- Short swinging arm in a walking toy: it ties a lower corner of a leg to the body and keeps the leg level.
- It turns through full circles at about 88 rpm.
- Two parallel pivot screws, 5 mm in diameter, 14 mm between centres. Both must run freely.
- The screws have a fixed length, which leaves 3 mm for this part.
- When it hangs straight down, the floor is 8.5 mm below the lower screw's centre. The arm mustn't touch it.
- Force along it: about 10.5 N when a child holds the leg.
- Dry indoor use, no oil.
- Needed: 80,000 a year.

The floor sets the shape. Round ends of 7.5 radius about each pivot stay 1 mm above it in the lowest position and look the same at every angle. That makes the link 15 wide and 29 long.

It is cut by laser from 3 mm birch plywood. Pieces this small fit between larger ones on the sheet.

Both holes are 5.4 for a 5 mm screw. The 0.4 of play lets the link turn dry, and lets several links and a crank of nominally equal length run together without binding.

There is 4.8 mm of wood round each hole and 8.6 mm between them. At 10.5 N the weakest section, beside a hole, sees 10.5 / (2 × 4.8 × 3) = 0.4 MPa, so nothing is gained from a stronger material.

CAD program (CadQuery, mm):

```python
"""Link."""

import cadquery as cq

PLY = 3
THROW = 14                          # of the cranks and the links
LINK_W = 15
PIVOT_HOLE = 5.4

link = (
    cq.Workplane("XY")
    .slot2D(THROW + LINK_W, LINK_W, 90)
    .extrude(PLY)
    .cut(
        cq.Workplane("XY")
        .rarray(1, THROW, 1, 2)
        .circle(PIVOT_HOLE / 2)
        .extrude(PLY)
    )
)

result = link
```
